Two forward cameras of a delivery drone share a flat bar. This part holds the bar upright on the deck.
- Datum: the deck's top face, the drone's midline and the plane of the bar's back face.
- The bar has two M3 clearance holes, 22 mm each side of the midline and 17 mm above the deck. It comes off for service.
- The camera bodies stick out behind the bar from 33 mm outward on each side.
- The rubber rim of a cable opening in the deck starts 10.5 mm behind the bar.
- Under the 2 mm deck hangs a radar with two M2.5 threads, 10 mm each side of the midline and 5 mm behind the bar. Its screws come from above through this part.
- Load: about 40 g of bar and cameras, with rotor vibration.
- 200 a year, under a closed nose.

The load is tiny, so the fixings and the space decide the shape. At 200 a year I print it in PA12, with no tool to make.

It is a U, 53 mm wide, 22 mm high and 10 mm deep. The depth stops 0.5 mm short of the cable opening's rim, and the width leaves 6.5 mm to each camera body.

Each upright is 9 mm wide and has a 4 mm hole, 7 mm deep, for a melted-in M3 insert. That leaves 2.5 mm of nylon on either side of the hole, and the bar can be unscrewed often without wearing out a plastic thread.

The 35 mm gap between the uprights is open at the top, so a driver reaches the two M2.5 screws in the 4 mm floor. Those screws run on through the deck into the radar, and one pair holds both parts.

The part in build123d (millimetres):

```python
"""Camera stand, in the drone's coordinates: y forward, z up, the deck's top face at z = 284 and the bar's back face at y = 176."""

from build123d import *

ARM_Z = 268
SOCKET_H = 28
PLATE_T = 2
UPPER_Z = ARM_Z + SOCKET_H / 2
DECK_Z = UPPER_Z + PLATE_T
RADAR_SCREWS = [(10, 171)]
NOSE_Y = 190
EYE_Z = 301
BARREL_L = 14
BAR_PITCH = 44
M25_CLEAR = 2.7
INSERT_D = 4
Y = Vector(0, 1, 0)
Z = Vector(0, 0, 1)
CUT = Mode.SUBTRACT
STANDING = (Align.CENTER, Align.CENTER, Align.MIN)


def both(points):
    """Points on the right side, each followed by its twin on the left."""
    return [(s * p[0], *p[1:]) for p in points for s in (1, -1)]


def station(y):
    return Plane.XZ.offset(-y)


def panel(w, l, r, at):
    with BuildSketch(Plane(at)) as sketch:
        RectangleRounded(w, l, r) if r else Rectangle(w, l)
    return sketch.sketch


def pad(w, l, h, at=(0, 0, 0), r=0, mode=Mode.ADD):
    extrude(panel(w, l, r, at), h, dir=Z, mode=mode)


def boss(d, length, *places, way=Z, mode=Mode.ADD):
    with Locations(*[Plane(p, z_dir=way).location for p in places]):
        Cylinder(d / 2, length, align=STANDING, mode=mode)


def bore(d, length, *places, way=Z):
    boss(d, length, *places, way=way, mode=CUT)


def on(points, z=0, dx=0, dy=0):
    return [(x + dx, y + dy, z) for x, y in points]


face = NOSE_Y - BARREL_L
with BuildPart() as stand:
    pad(BAR_PITCH + 9, 10, EYE_Z + 5 - DECK_Z, (0, face - 5, DECK_Z), 1)
    with BuildSketch(station(face)):
        with Locations((0, DECK_Z + 4)):
            RectangleRounded(BAR_PITCH - 9, 30, 3, align=(Align.CENTER, Align.MIN))
    extrude(amount=10, mode=CUT)
    bore(INSERT_D, 7, *both([(BAR_PITCH / 2, face, EYE_Z)]), way=-Y)
    bore(M25_CLEAR, 4, *on(both(RADAR_SCREWS), DECK_Z))

result = stand.part
```
